At the back of each of a robot's shoulders a motor stands out of a round housing, 106 mm across, and this cover gives the joint a smooth silver dome. With the motor's axis on the housing's rear face as datum, the motor is 40 mm square and 95 mm long, its plug is 14 mm wide and stands 17 mm off the lower side near the tail, and the housing has M3 threads 31 mm to the left and right. A plate on the chest side comes within 50 mm of the axis, up to 18 mm behind the face. The tail must stay free for cooling and for the plug, the cover has to slide on over the plugged motor, it takes only knocks, and 20 are needed a year.

The chest-side plate limits the radius to 50 mm, so the dome is 99 mm across and passes it by 0.5 mm. It runs straight for 16 mm and then curves in, ending 54 mm behind the housing. The last 41 mm of the motor stay in the open.

A 42 mm square opening passes the motor with 1 mm a side. A 20 mm slot below it, reaching 38 mm from the axis, lets the plug through, so the cover slides off the motor and hangs on the cable, without unplugging anything.

Two tabs, 4 mm thick, rest on the housing and take M3 × 10 screws. The curved wall would block the key, so a 7 mm well runs through the dome over each screw.

The wall is 2.5 mm, enough for knocks. Sintered nylon makes dome, tabs and wells in one piece, with no mould to pay off over 20 a year. It is filled, sanded and painted silver.

The model, in CadQuery:

```python
"""Shoulder cap. Y runs back along the motor's axis and Z points up; the housing's rear face lies at y = 10."""

import cadquery as cq

MOTOR_FLANGE = 40
MOTOR_PLUG, SOCKET_HIGH = 14, 3
PLATE = 10
CAP_R = 49.5
CAP_BACK = 64
CLEARANCE = {2.5: 2.9, 3: 3.4, 4: 4.5, 5: 5.5, 6: 6.6, 8: 9}
HEAD_D = {2.5: 4.5, 3: 5.5, 4: 7, 5: 8.5, 6: 10, 8: 13}
BOLT_SIZE, BOLT_GRIP = 3, 4
CAP_BOLTS = [(x, 0) for x in (-31, 31)]


def front_view(y):
    return cq.Workplane("XZ", origin=(0, y, 0))


r, wall = CAP_R, 2.5
cap = (
    cq.Workplane("XY")
    .moveTo(22, PLATE + 16)
    .ellipseArc(r - wall - 22, CAP_BACK - wall - PLATE - 16, 0, 90, startAtCurrent=False)
    .lineTo(22, CAP_BACK)
    .moveTo(22, PLATE + 16)
    .ellipseArc(r - 22, CAP_BACK - PLATE - 16, 0, 90, startAtCurrent=False)
    .moveTo(r - wall, PLATE + 16)
    .lineTo(r - wall, PLATE)
    .lineTo(r, PLATE)
    .lineTo(r, PLATE + 16)
    .wire()
    .revolve(360, (0, 0, 0), (0, 1, 0))
)

lug = r - 1 - 26
for s in (-1, 1):
    cap = cap.union(
        cq.Workplane("XY")
        .box(lug, BOLT_GRIP, 14)
        .translate((s * (26 + lug / 2), PLATE + BOLT_GRIP / 2, 0))
    )

# the motor passes, with its plug
bearing = PLATE + BOLT_GRIP
plug_drop = MOTOR_FLANGE / 2 + SOCKET_HIGH + MOTOR_PLUG + 1
motor = cq.Sketch().rect(MOTOR_FLANGE + 2, MOTOR_FLANGE + 2).vertices().fillet(2)
plug = cq.Sketch().rect(20, plug_drop).vertices().fillet(2)
cap = cap.cut(front_view(bearing).placeSketch(motor).extrude(-CAP_BACK))
cap = cap.cut(front_view(bearing).center(0, -plug_drop / 2).placeSketch(plug).extrude(-CAP_BACK))

# wells for the screws' heads, and their clearance holes
cap = cap.cut(
    front_view(bearing).pushPoints(CAP_BOLTS).circle((HEAD_D[BOLT_SIZE] + 1.5) / 2).extrude(-CAP_BACK)
)
cap = cap.cut(
    front_view(bearing + 1).pushPoints(CAP_BOLTS).circle(CLEARANCE[BOLT_SIZE] / 2).extrude(BOLT_GRIP + 2)
)

result = cap
```
